The underside of a rail-hung barn robot is closed by a cover in two halves; this is the front one. Zero is the arm's swing axis, x toward the aisle, y negative toward the front; heights are from the deck's underside. Sizes in mm.

- It is screwed to four M4 standoffs, 45 long, at (15, -395), (228, -395), (140, -135) and (-45, -105). Washers 12 in diameter lie under the screw heads.
- The arm's neck, 90 in diameter, turns at zero. A rubber seal's lip, 105 in diameter, bears on the cover's outside.
- The arm passes 65 below the deck.
- It must come off toward the front while the arm hangs in place. The robot's front end cover, which stands 1 ahead of it and reaches 45 below the deck, is taken off first.
- On the wall side, screw heads in its way stand up to 10 below the deck.
- A loudspeaker of 57 diameter sits inside at (170, -300).
- Hosing down from below, -15 to +45 °C; water that gets in must drain.
- No money for a large mould. 60 a year.

A wide, shallow tray without a mould means vacuum forming: 3 mm ABS is drawn over a plug and thins to about 2.3. The process asks for sloping walls and soft edges, so the sides have 3 degrees of draft, 25 mm corners and 6 mm edges.

- The floor rests on the standoffs, and its outside lies 47 mm below the deck, 18 above the arm.
- The cover ends on a line through the swing axis, with half of a 94 mm hole cut into it. So it slides off past the neck, and the seal's lip still finds flat plastic, but for the narrow seam between the halves. To pass the screw heads under the deck it is drawn 30 forward, off the seal, then lowered 12, which leaves 6 over the arm, and drawn out.
- The plan widens toward the wall side only near the neck, where one standoff stands.
- ABS shrinks more than the deck: over the 400 mm between the farthest screws and 35 degrees about 0.9 mm. The screw holes are therefore 6.5 mm for M4.
- Nineteen 4.5 mm holes let the sound out, and a 7 mm hole drains the floor.

The part in build123d (millimetres):

```python
"""Front half of the belly cover. z points up, and the deck's underside lies at z = 197."""

import math
from functools import cache
from build123d import *

DRAFT, EDGE_R, CORNER_R = 3, 6, 14
BELLY_WALL = 2.3
PLAY_HOLE = {4: 6.5, 5: 7}  # the plastic covers grow in the heat, and slide under their washers
BELLY = [(-10, -417), (252, -417), (252, 417), (-10, 417), (-10, 170), (-125, 60), (-125, -60), (-10, -170)]
BELLY_DEEP, BELLY_R, BELLY_SEAM, DRAIN = 45, 25, 0.4, 7  # its two halves come off past the arm
BELLY_POSTS = [(x, s * y) for s in (-1, 1) for x, y in ((15, 395), (228, 395), (140, 135), (-45, 105))]
SPEAKER_AT, GRILLE = (170, -300), ((0, 1), (9, 6), (18, 12))
DECK_TOP = 205
DECK_T = 8
DECK_LOW = DECK_TOP - DECK_T
NECK_D = 90
CLEAR = {3: 3.4, 4: 4.5, 5: 5.5, 6: 6.6, 8: 9, 12: 13.5}
X = (1, 0, 0)
Z = (0, 0, 1)
NZ = (0, 0, -1)
DOWN = (Align.CENTER, Align.CENTER, Align.MAX)
CUT = Mode.SUBTRACT


def seat(at, way=Z, x=None):
    """A place whose z points along way; a screw's head lies on that side."""
    return Location(Plane(at, x_dir=x or (Z if abs(way[2]) < 0.5 else X), z_dir=way))


def seats(points, z, way=Z):
    return [seat((x, y, z), way) for x, y in points]


def polar(radius, angle):
    return radius * math.cos(math.radians(angle)), radius * math.sin(math.radians(angle))


def ring(circle, count, start=0):
    return [polar(circle / 2, start + 360 * k / count) for k in range(count)]


def drill(places, d, depth, start=0, mode=CUT):
    with Locations(*[p * Pos(0, 0, -start) for p in places]):
        Cylinder(d / 2, depth, align=DOWN, mode=mode)


def outline(points, radius=0, inset=0):
    """A polygon's face with rounded corners, set in all round."""
    turning = sum(a[0] * b[1] - a[1] * b[0] for a, b in zip(points, points[1:] + points[:1]))
    with BuildSketch() as sketch:
        Polygon(*(points if turning > 0 else points[::-1]), align=None)
        if radius:
            fillet(sketch.vertices(), radius)
        if inset:
            offset(amount=-inset)
    return sketch.face()


BELLY_FLOOR = DECK_LOW - BELLY_DEEP
BELLY_LOW = BELLY_FLOOR - BELLY_WALL
BELLY_SCREWS, DRAINS = seats(BELLY_POSTS, BELLY_LOW, NZ), seats([(80, -250), (80, 250)], BELLY_LOW, NZ)


@cache
def pan(points, rim, depth, inset, past, radius=CORNER_R, facets=()):
    """A formed cover as a solid, set in by inset: drafted walls rise from the outline on the plane rim = (origin, x, way), and run on past it."""
    plane, slope = Plane(*rim), math.tan(math.radians(DRAFT))
    with BuildPart() as body:
        loft([plane.offset(h) * outline(list(points), radius, inset + h * slope) for h in (-past, depth - inset)], ruled=True)
        for origin, normal in facets:
            split(bisect_by=Plane(origin, z_dir=normal).offset(-inset), keep=Keep.BOTTOM)
        walls = [e for f in body.faces() if abs(f.normal_at().dot(plane.z_dir)) < 0.2 for e in f.edges()]
        fillet([e for f in body.faces() if f.normal_at().dot(plane.z_dir) > 0.8 for e in f.edges() if e in walls], EDGE_R - inset)
    return body.part


def belly_form(inset=BELLY_WALL, past=1):
    return pan(tuple((x, -y) for x, y in BELLY), ((0, 0, DECK_LOW), X, NZ), BELLY_DEEP + BELLY_WALL, inset, past, BELLY_R)


def belly_half(end):
    add(belly_form(0, -0.5))  # its rim stays 0.5 clear of the deck
    add(belly_form(), mode=CUT)
    split(bisect_by=Plane((0, end * BELLY_SEAM / 2, 0), z_dir=(0, end, 0)), keep=Keep.TOP)
    drill([seat((0, 0, BELLY_LOW), NZ)], NECK_D + 4, 2 * BELLY_WALL)
    drill([p for p in BELLY_SCREWS if p.position.Y * end > 0], PLAY_HOLE[4], 2 * BELLY_WALL)


@cache
def make_belly():
    with BuildPart() as belly:
        belly_half(-1)
        drill(seats([(SPEAKER_AT[0] + x, SPEAKER_AT[1] + y) for r, n in GRILLE for x, y in ring(2 * r, n)], BELLY_LOW, NZ), CLEAR[4], 2 * BELLY_WALL)
        drill(DRAINS[:1], DRAIN, 2 * BELLY_WALL)
    return belly.part


result = make_belly()
```
